Design the safety catch that rides on the cam of a rope clamp. Datum: its pivot axis, y along the user's pull (pull is -y), z = 0 on the face toward the cam.

- Pivot: a rivet tail of 2.9 mm, spun over this part.
- Travel: 20° anticlockwise, limited by a 3 mm cast peg, 10 mm from the pivot at 243°, 2.2 mm high.
- Cam axle at (-29.1, -2.9). A fixed 2.5 mm pin, 14.1 mm from it, moves anticlockwise round it as the cam opens, from (-25.9, -16.7).
- At rest, the catch must stop the pin after 31°. Drawn, it lets it pass; released, it holds it at 57° until pushed.
- Pull stem: 2.9 mm spigot at x = -12.1, z = -8.5, seated at y = -24.2.
- Spring leg: 1.4 mm wire at x = -7.7, z = -10.8, same seat.

A thumb may press the stem with 100 N. Muddy use; 8,000 a year.

One flat stamping can do the stopping, holding and pulling if a tab is bent down from it. I use 2 mm 420 stainless, hardened to 50 HRC, because the claw rubs on the pin in grit.

The claw has three working edges. A square foot stops the pin at 31° without throwing the catch aside; a bevel above it rides over the pin; an inner flank holds the pin at 57° and leans 11°, so that a push frees it.

The peg runs in a curved slot 3.8 mm wide. Only the slot's ends touch the 3 mm peg, so a rough casting does not make the catch stick, and the ends set the 20°.

The tab turns through 90° on an inside radius of 3 mm, 1.5 times the thickness, to avoid cracks. It holds a 3 mm hole for the stem and a 2.5 mm hole for the spring's leg.

The part in FreeCAD (millimetres):

```python
"""Catch. The face toward the cam, z = 0 in the brief, lies at z = 3.6 here; x and y are the brief's."""

from math import cos, degrees, radians, sin, tan
import FreeCAD as App
import Part
from FreeCAD import Vector

GAP = 0.1
WEB_Z = (0, 3.5)
PEG_D = 3
PEG_R = 10
PEG_ANGLE = 243
CATCH_T, CATCH_BEND, CATCH_HOLE, CATCH_TRAVEL = 2, 3, 3, 20
PEG_SLOT_W = PEG_D + 0.8  # only its ends touch the cast peg
PEG_SLOT_ARC = CATCH_TRAVEL - degrees((PEG_SLOT_W - PEG_D - 2 * GAP) / PEG_R)
PEG_SLOT_START = PEG_ANGLE - (CATCH_TRAVEL + PEG_SLOT_ARC) / 2
CATCH_Z = WEB_Z[1] + GAP
STEM_X = -12.1
STEM_Z = -4.9
STEM_HOLE = 3
LEG_X, LEG_Z, LEG_HOLE = -7.7, -7.2, 2.5  # the hole in the tab that holds the spring's leg
TAB_Y, TAB_R = -24.2, 3.8
TAB_LEFT, TAB_RIGHT, TAB_END, TAB_ROOT = STEM_X - 4, LEG_X + TAB_R, LEG_Z - TAB_R, TAB_Y + CATCH_T + CATCH_BEND
CLAW = [(-13.8, -12.6, 1.4), (-19.05, -5.75, 0.7), (-19.3, -10.6, 1.5), (TAB_LEFT, -15.55, 3)]
CATCH_OUTLINE = [(TAB_RIGHT, TAB_ROOT, 0), (TAB_RIGHT, -15.6, 1.5), (0.5, -13, 4), (5.2, 4, 4), (-3.5, 4, 4), (-11.5, -5.5, 4), *CLAW, (TAB_LEFT, TAB_ROOT, 0)]


def outline(corners):
    points = [Vector(x, y, 0) for x, y, r in corners]
    bends = []
    for i, p in enumerate(points):
        r = corners[i][2]
        u = (points[i - 1] - p).normalize()
        v = (points[(i + 1) % len(points)] - p).normalize()
        half = u.getAngle(v) / 2
        setback = r / tan(half)
        middle = p + (u + v).normalize() * (r / sin(half) - r)
        bends.append((p + u * setback, middle, p + v * setback))
    edges = []
    for i, (start, middle, end) in enumerate(bends):
        if corners[i][2]:
            edges.append(Part.Arc(start, middle, end).toShape())
        edges.append(Part.LineSegment(end, bends[(i + 1) % len(bends)][0]).toShape())
    return Part.Face(Part.Wire(edges))


def polar(r, angle):
    return Vector(r * cos(radians(angle)), r * sin(radians(angle)), 0)


bend_z = CATCH_Z - CATCH_BEND

slot_in, slot_out = PEG_R - PEG_SLOT_W / 2, PEG_R + PEG_SLOT_W / 2
slot_mid, slot_end = PEG_SLOT_START + PEG_SLOT_ARC / 2, PEG_SLOT_START + PEG_SLOT_ARC
cap_start = polar(PEG_R, PEG_SLOT_START) + polar(PEG_SLOT_W / 2, PEG_SLOT_START - 90)
cap_end = polar(PEG_R, slot_end) + polar(PEG_SLOT_W / 2, slot_end + 90)
peg_slot = Part.Face(Part.Wire([
    Part.Arc(polar(slot_in, PEG_SLOT_START), polar(slot_in, slot_mid), polar(slot_in, slot_end)).toShape(),
    Part.Arc(polar(slot_in, slot_end), cap_end, polar(slot_out, slot_end)).toShape(),
    Part.Arc(polar(slot_out, slot_end), polar(slot_out, slot_mid), polar(slot_out, PEG_SLOT_START)).toShape(),
    Part.Arc(polar(slot_out, PEG_SLOT_START), cap_start, polar(slot_in, PEG_SLOT_START)).toShape(),
])).extrude(Vector(0, 0, CATCH_T))
pivot_hole = Part.makeCylinder(CATCH_HOLE / 2, CATCH_T)
plate = outline(CATCH_OUTLINE).extrude(Vector(0, 0, CATCH_T)).cut(pivot_hole).cut(peg_slot)
plate.translate(Vector(0, 0, CATCH_Z))

bend = Part.Face(Part.makePolygon([
    Vector(TAB_LEFT, TAB_ROOT, CATCH_Z),
    Vector(TAB_RIGHT, TAB_ROOT, CATCH_Z),
    Vector(TAB_RIGHT, TAB_ROOT, CATCH_Z + CATCH_T),
    Vector(TAB_LEFT, TAB_ROOT, CATCH_Z + CATCH_T),
    Vector(TAB_LEFT, TAB_ROOT, CATCH_Z),
])).revolve(Vector(0, TAB_ROOT, bend_z), Vector(1, 0, 0), 90)

tab = outline([(TAB_LEFT, bend_z, 0), (TAB_LEFT, TAB_END, 1.5 * TAB_R), (TAB_RIGHT, TAB_END, TAB_R), (TAB_RIGHT, bend_z, 0)]).extrude(Vector(0, 0, CATCH_T))
for place, d in (((STEM_X, STEM_Z), STEM_HOLE), ((LEG_X, LEG_Z), LEG_HOLE)):
    tab = tab.cut(Part.makeCylinder(d / 2, CATCH_T, Vector(*place, 0)))
tab.Placement = App.Placement(Vector(0, TAB_Y + CATCH_T, 0), App.Rotation(Vector(1, 0, 0), 90))

result = plate.fuse(bend).fuse(tab).removeSplitter()
Part.show(result)
```
